Four AAA cells feed a toy remote. This contact takes the current from the last plus pole and hands it to a wire. Datum: the cell's axis; "up" is toward the bay's floor and the circuit board beyond it.

- Cell: plus button 3.7 mm across, pressed on with up to 5.8 N by a spring at the other end.
- Bay: a groove 0.5 mm wide with a flat wall behind, 8.6 mm long at the floor and 8.7 mm level with the axis. Its lips lap 0.9 mm over each edge.
- The floor is 5.3 mm up and 1.5 mm thick. A slot 2.8 mm wide goes through it, 2 mm to the left of the axis as seen from the cell.
- Beyond the floor, 2.3 mm further, the board has a 5.6 mm window round the slot.
- A thin wire, 0.9 mm over its insulation, is soldered on there.
- At most 0.1 A; some damp. 100,000 a year.

The wire has to be soldered outside the bay, so the contact needs a way through the floor. A tail 2.2 mm wide, set 2 mm off the axis, passes the slot and stands 2.5 mm out on the far side, just into the board's window. A 1 mm hole near its tip holds the wire's bare end while it is soldered.

The rest is a plate of 10.6 x 8.4 mm that meets the floor with its middle on the cell's axis. There a dimple 0.6 mm high touches the pole. Barbs on both edges make it 8.8 mm wide, slightly more than the groove, so it stays in when the cells come out.

It is stamped from 0.3 mm DC01 steel. The wall behind takes the cell's push, and 0.1 A asks for nothing better than steel. Nickel plating keeps off rust and takes the solder.

The part in CadQuery (millimetres):

```python
"""Plus contact. The cell's axis is z, with the cell toward +z and the plate's back in z = 0; "up", toward the bay's floor, is -x."""

import cadquery as cq

AAA_Z = -23.7
BOX_FLOOR = -18.4
STRIP_T = 0.3
PLATE_H = 2 * (BOX_FLOOR - AAA_Z)
PLATE_EDGE = 4.2
BARB = 0.25
DIMPLE_D, DIMPLE_H = 2, 0.6
TAIL_W = 2.2
TAIL_L = 4
TAIL_HOLE_D = 1
TAIL_SHIFT = 2


def end_outline(shift):
    """Corners as (x, y, radius) of a plate with a barb on each side, whose solder tail points to -x, shift off its middle."""
    x, y = PLATE_H / 2, PLATE_EDGE
    side = [(x, y, 0.8), (1.5, y, 0), (0.4, y + BARB - 0.05, 0), (-0.4, y + BARB - 0.05, 0), (-1.5, y, 0), (-x, y, 0.8)]
    tail = [(-x, TAIL_W / 2, 0.15), (-x - TAIL_L, TAIL_W / 2, 0.5)]
    return side + [(u, shift + v, r) for u, v, r in tail] + [(u, shift - v, r) for u, v, r in tail[::-1]] + [(u, -v, r) for u, v, r in side[::-1]]


def tail_hole(shift):
    return 1.1 - PLATE_H / 2 - TAIL_L, shift


END_POLE = (0, 0)
corners = end_outline(-TAIL_SHIFT)
dimple = END_POLE
hole = tail_hole(-TAIL_SHIFT)

contact = cq.Workplane("XY").polyline([(x, y) for x, y, _ in corners]).close().extrude(STRIP_T)
for x, y, r in corners:
    if r:
        contact = contact.edges(cq.selectors.NearestToPointSelector((x, y, STRIP_T / 2))).fillet(r)
contact = contact.cut(cq.Workplane("XY").pushPoints([hole]).circle(TAIL_HOLE_D / 2).extrude(STRIP_T))

cone = cq.Workplane(obj=cq.Solid.makeCone(DIMPLE_D / 2 + DIMPLE_H, DIMPLE_D / 2, DIMPLE_H)).translate((*dimple, 0))
contact = contact.union(cone.translate((0, 0, STRIP_T))).cut(cone)

result = contact
```
